Two 6205 ball bearings sit on one wheel axle, and their inner rings are clamped together endwise. This part holds those rings apart.

- Axle journal: 25.01 mm.
- Distance between the facing ends of the inner rings: 21 mm.
- Flat faces of the rings: from 26 to 32.6 mm in diameter.
- A fixed sleeve of 45 mm bore surrounds it and must not be touched. It stands between the outer rings and is 20.9 mm long, 0.1 less than the gap between the inner rings, so that the clamp puts no load on the balls.
- Clamping force: 23 kN, constant; it turns with the axle at up to 72 rpm.
- Enclosed behind seals.
- 480 a year.

Crushing is the only real load. A ring 31 mm outside meets the bearing faces between 26 and 30.4 mm, once its edges are chamfered by 0.3. That is 195 mm², so 23 kN gives 118 MPa, half the yield of S235. Mild steel will do, with no hardening.

The outside stays within the flat of the rings and leaves 7 mm to the fixed sleeve. The 25.2 bore slides freely over the journal, because the clamped faces hold the ring in place.

I turn it from tube, which saves drilling out the middle. The length is 21 mm, with a tolerance of +0.05/0: if the ring were shorter than the 20.9 mm sleeve, the clamp would press on the balls and ruin the bearings. Both ends must be parallel, or the clamp would bend the axle. An oil film is protection enough behind the seals.

CAD program (FreeCAD, mm):

```python
"""Bearing spacer. Between the inner rings."""

import FreeCAD as App
import Part
from FreeCAD import Vector

BEARING_W = 15
BEARING_PITCH = 36
SPACER_BORE = 25.2
SPACER_D = 31
SPACER_EDGE = 0.3
SPACER_L = BEARING_PITCH - BEARING_W


def ring_section(bore, outside, length, edge):
    """Half the section of a ring with four chamfers."""
    a, b = bore / 2, outside / 2
    return [(a + edge, 0), (b - edge, 0), (b, edge), (b, length - edge), (b - edge, length), (a + edge, length), (a, length - edge), (a, edge)]


points = [Vector(x, 0, z) for x, z in ring_section(SPACER_BORE, SPACER_D, SPACER_L, SPACER_EDGE)]
section = Part.Face(Part.makePolygon(points + points[:1]))
spacer = section.revolve(Vector(0, 0, 0), Vector(0, 0, 1), 360)

result = spacer
Part.show(result)
```
